- In a hand-held spot welder, a stack of disc springs on a pull rod sets the tip force. This part holds the stack's rear end and adjusts its preload.
- Datum: the shoulder where the rod's 8 mm stem ends. Behind it come 2 mm of relief, then M6 × 1 thread to 8 mm.
- The part presses on a flat plate with an 8.2 mm hole. The plate's rear face must be adjustable from 2.7 mm ahead of the shoulder to level with it, with a hard stop at the tight end.
- At the loose end the part must meet a fixed rib, 18 mm behind the shoulder. The tool has to pass through a gap in this rib, 6.5 mm wide at the rod's axis. Another rib crosses the axis 42 mm further back, so the tool's handle must come out through the lever's open underside.
- Load: up to about 3.5 kN along the rod.
- It lies inside a lever, with 27 mm between the walls and 10 mm above the rod's axis. The user can reach it only from behind, along the axis, with an ordinary hand tool.
- Greased, indoors; 3,000 a year.

Since the tool can come only along the axis, I put a 5 mm hexagon socket in the rear end instead of flats outside.

The front end has an 8.2 mm counterbore, 2.7 mm deep, that slides over the stem. When its floor meets the stem's shoulder, the nut stops hard. When the nut's face is level with the shoulder, its 18 mm length just meets the rib. Between the two lie 2.7 turns of M6 × 1.

The rod's thread stays engaged over 5 to 6 mm. The outside is 13 mm. Inside its 0.5 mm chamfer, the face bears on 60 mm², so 3.5 kN gives 58 MPa.

It is turned from free-cutting steel 11SMnPb30, drilled through, and tapped from the counterbored end. The socket is then broached into the drilled hole, which leaves room for the chips. Zinc plating protects it.

The part in OpenSCAD (millimetres):

```openscad
/*
Force nut. Turned by a 5 mm hexagon key. Screwed in, it stops on the stem's end; screwed out, on the lever's rib.

z runs rearward from the nut's front face, which is level with the rod's shoulder only at the loose end.
*/

$fn = 96;

PULL_THREAD_D = 6;
NUT_D = 13;
NUT_L = 18;
NUT_BORE = 8.2;
NUT_SOCKET = 5;
NUT_KEY = 5.1;
NUT_IN = 1.5;
NUT_OUT = 1.2;
NUT_CHAMFER = 0.5;

eps = 0.01;

module socket() {
    translate([0, 0, NUT_L - NUT_SOCKET - eps])
        cylinder(d = NUT_KEY / cos(30), h = NUT_SOCKET + 2 * eps, $fn = 6);
}

module sleeve() {
    difference() {
        rotate_extrude()
            polygon([
                [0, 0],
                [NUT_D / 2 - NUT_CHAMFER, 0],
                [NUT_D / 2, NUT_CHAMFER],
                [NUT_D / 2, NUT_L - NUT_CHAMFER],
                [NUT_D / 2 - NUT_CHAMFER, NUT_L],
                [0, NUT_L]
            ]);
        socket();
        translate([0, 0, -eps])
            cylinder(d = PULL_THREAD_D, h = NUT_L - NUT_SOCKET + eps);
        translate([0, 0, -eps])
            cylinder(d = NUT_BORE, h = NUT_IN + NUT_OUT + eps);
    }
}

sleeve();
```
